We need the long top member of a control cabinet's frame. Two run side by side, and they tie the uprights together and carry the sheet steel top.

Measure from the member's middle. The end posts stand at 544.5 mm each way and touch its inner side. Each takes one M8 screw, driven from outside into a nut in the post's slot, 22.5 mm below the frame's top. Two columns touch its outer side at −219 and −39 mm, and their M8 screws come through at the same height and need something to bite on. The top is held by M5 screws from above, at places that may still move. The member may be 45 mm wide and 45 high, and mustn't pass the posts' outer faces, 567 mm from the middle. Someone may lean 1,000 N on one member halfway along its longest gap. It stays indoors and dry. Make 240 a year.

Screws arrive from the top and the outer side, and some may move, so I want threads anywhere along the length. A 45 x 45 mm slotted profile in 6063-T6 gives that: nuts slide in its slots, and only the posts' screws need drilling. It is sawn to 1,134 mm, flush with the posts, and cross drilled 9 mm at ±544.5 mm.

The longest gap is 583.5 mm, from column to post. There 1,000 N gives 1,000 × 583.5 / 4 = 146 N m. Counting only the outer skins, the section has about 10 cm⁴, so the stress is about 33 MPa and the sag about 0.6 mm. A steel tube would be stiffer, but every cover screw would then need its own tapped hole.

The model, in CadQuery:

```python
"""Rail."""

import cadquery as cq

CLEAR = {3: 3.4, 4: 4.5, 5: 5.5, 6: 6.6, 8: 9, 10: 11, 12: 13.5, 16: 17.5}
CABINET_X = 85
PROFILE, CORE_D = 45, 10.2  # slotted profile
T_SLOT = [(5, 0), (5, -4), (10, -4), (10, -8), (5, -13)]
RAIL_L = 1134
POST_X = [CABINET_X + side * (RAIL_L - PROFILE) / 2 for side in (-1, 1)]

RAIL_HOLES = [x - CABINET_X for x in POST_X]

# Slotted aluminium profile, 45 x 45
bar = cq.Workplane("XY").box(PROFILE, PROFILE, RAIL_L).edges("|Z").fillet(2)

slot = (
    cq.Workplane("XY", origin=(0, PROFILE / 2, -RAIL_L / 2))
    .polyline([*T_SLOT[::-1], (5, 1), (-5, 1), *[(-x, y) for x, y in T_SLOT]])
    .close()
    .extrude(RAIL_L)
)
for a in (0, 90, 180, 270):
    bar = bar.cut(slot.rotate((0, 0, 0), (0, 0, 1), a))

core = cq.Workplane("XY").cylinder(RAIL_L, CORE_D / 2)
corners = (
    cq.Workplane("XY")
    .rarray(PROFILE - 12.5, PROFILE - 12.5, 2, 2)
    .box(7, 7, RAIL_L)
    .edges("|Z")
    .fillet(1)
)
bar = bar.cut(core).cut(corners)

holes = (
    cq.Workplane("YZ", origin=(-PROFILE, 0, 0))
    .pushPoints([(0, z) for z in RAIL_HOLES])
    .circle(CLEAR[8] / 2)
    .extrude(2 * PROFILE)
)

result = bar.cut(holes)
```
